- Joins an exhaust elbow to the port of a turboprop engine.
- Datum: the port's centre. The port has a flat face 230 mm across, a 176 mm bore and twelve M6 threads on a 206 mm circle. The first is 15° from the fore-and-aft line.
- A graphite gasket, 2 mm thick, lies between.
- The elbow is stainless tube, 180 mm outside with a 1.2 mm wall, and stands square on the far side.
- Socket-head bolts, M6 × 16, with 10 mm heads; they need at least 9 mm of thread in the engine.
- Gas at 550 °C. The joint must not leak into the engine bay.
- The pipe beyond weighs about 10 kg, 370 N at 3.8 g. A stay holds its outer part.
- 100 a year.

Gas at 550 °C and a stainless elbow lead to stainless steel 304, which welds to the elbow directly. The part is flat, so it is laser-cut in one go, holes included.

The bolts decide the thickness. A 16 mm bolt through a 2 mm gasket and a 4 mm flange leaves 10 mm in the engine, just over the 9 required. The bolts are 53 mm apart, and twelve of them keep a 4 mm plate pressed on the gasket.

The outside is 230 mm, like the port. The 176 mm bore also matches it, so the gas meets no step at the port. This is 1.6 mm less than the tube's inside, so the tube's end stands fully on the plate and can be welded all round.

The holes are 6.6 mm, which leaves 0.3 mm round each bolt. Between a bolt's head and the tube there are 8 mm, enough for the weld and a key.

The model, in CadQuery:

```python
"""Exhaust flange, without its gasket.

z = 0 is the face on the gasket, 2 mm out from the port's face; z points away from the engine, and x runs fore and aft.
"""

import cadquery as cq

EXHAUST_D = 180
PORT_FLANGE = 230
PORT_BOLT_R = 103
PORT_T = 4

t = PORT_T

result = (
    cq.Workplane("XY")
    .circle(PORT_FLANGE / 2)
    .circle(EXHAUST_D / 2 - 2)
    .extrude(t)
    .cut(
        cq.Workplane("XY")
        .polarArray(PORT_BOLT_R, 15, 360, 12)
        .circle(6.6 / 2)
        .extrude(t)
    )
)
```
